Filament for a desktop printer arrives from a spool at the right and must find its way into a guide tube under the deck.

Datum: midpoint between two M3 threaded holes in the deck's underside, 12 mm apart front to rear; x right, z up.

- Guide tube: 4 mm outside, 2 mm bore. Its axis runs left to right at z = −35, and the tube leaves to the left.
- Filament: 1.75 mm, fed by hand from the right, often with a rough cut end.
- The deck's right edge is at x = 25; the opening should be easy to reach there.
- A snagged spool can pull sideways on the opening with 40 N.
- The tube must stay in when filament is pulled back.
- Indoor air, up to 60 °C.
- 200 a year.

Tube, throat and mouth must line up, or a rough filament end catches at the step. I put them in one sintered PA12 piece and ream the tube's seat and the throat in line.

The barrel is 14 mm in diameter and 20 mm long, ending at the deck's edge. Its mouth narrows from 11 to 2 mm over 9 mm. After a 3 mm throat comes an 8 mm deep seat of 3.9 mm, which grips the 4 mm tube.

A post of 6 × 10 mm hangs the barrel from a 4 mm foot. A 40 N pull toward front or rear bends the post's root, 31 mm above the barrel's axis: 40 × 31 / 100 = 12 MPa. The pull also acts 17 mm to the right of the post's middle, and this twist of 40 × 17 = 680 N mm adds up to 8 MPa of shear; together they count as 19 MPa at most. PA12 yields near 45 MPa at room temperature, but only near 30 MPa at 60 °C, so the post holds with a margin of about 1.5.

The foot is 20 mm wide and has two 3.4 mm holes. They lie to the left of the post, where a driver reaches them from below.

The model, in CadQuery:

```python
"""Inlet funnel, with x and y from the middle of the whole printer and z from the deck's underside: the brief's datum lies at (185, 179, 0)."""

import cadquery as cq

SIDES = (-1, 1)
CLEAR = {2: 2.4, 2.5: 2.9, 3: 3.4, 4: 4.5, 5: 5.5}  # ISO 273 medium
FRAME_W = 420
TUBE_GRIP = 3.9
FUNNEL_X, FUNNEL_Y, FUNNEL_DROP, FUNNEL_D, FUNNEL_MOUTH, FUNNEL_SOCKET, FUNNEL_THROAT = (190, FRAME_W / 2), 179, 35, 14, 11, 8, 3  # the filament comes in from the spool's side
FUNNEL_SCREWS, BRACKET_T = [(185, FUNNEL_Y + s * 6) for s in SIDES], 4
FILAMENT_WAY = 2

near, far = FUNNEL_X
length = far - near
throat = FUNNEL_SOCKET + FUNNEL_THROAT
plate_x = FUNNEL_SCREWS[0][0] - 4
axis_start = (near, FUNNEL_Y, -FUNNEL_DROP)

plate = cq.Workplane("XY", origin=(plate_x, FUNNEL_Y - 10, -BRACKET_T)).box(
    near + 6 - plate_x, 20, BRACKET_T, centered=False
)
stem = cq.Workplane("XY", origin=(near, FUNNEL_Y - 5, -FUNNEL_DROP)).box(
    6, 10, FUNNEL_DROP, centered=False
)
barrel = cq.Workplane("YZ", origin=axis_start).circle(FUNNEL_D / 2).extrude(length)

# tube socket, filament way and mouth in one turned bore
bore = (
    cq.Workplane("XZ", origin=axis_start)
    .polyline([
        (0, 0),
        (0, TUBE_GRIP / 2),
        (FUNNEL_SOCKET, TUBE_GRIP / 2),
        (FUNNEL_SOCKET, FILAMENT_WAY / 2),
        (throat, FILAMENT_WAY / 2),
        (length, FUNNEL_MOUTH / 2),
        (length, 0),
    ])
    .close()
    .revolve(360, (0, 0, 0), (1, 0, 0))
)

screw_holes = (
    cq.Workplane("XY")
    .pushPoints(FUNNEL_SCREWS)
    .circle(CLEAR[3] / 2)
    .extrude(-BRACKET_T)
)

result = plate.union(stem).union(barrel).cut(bore).cut(screw_holes)
```
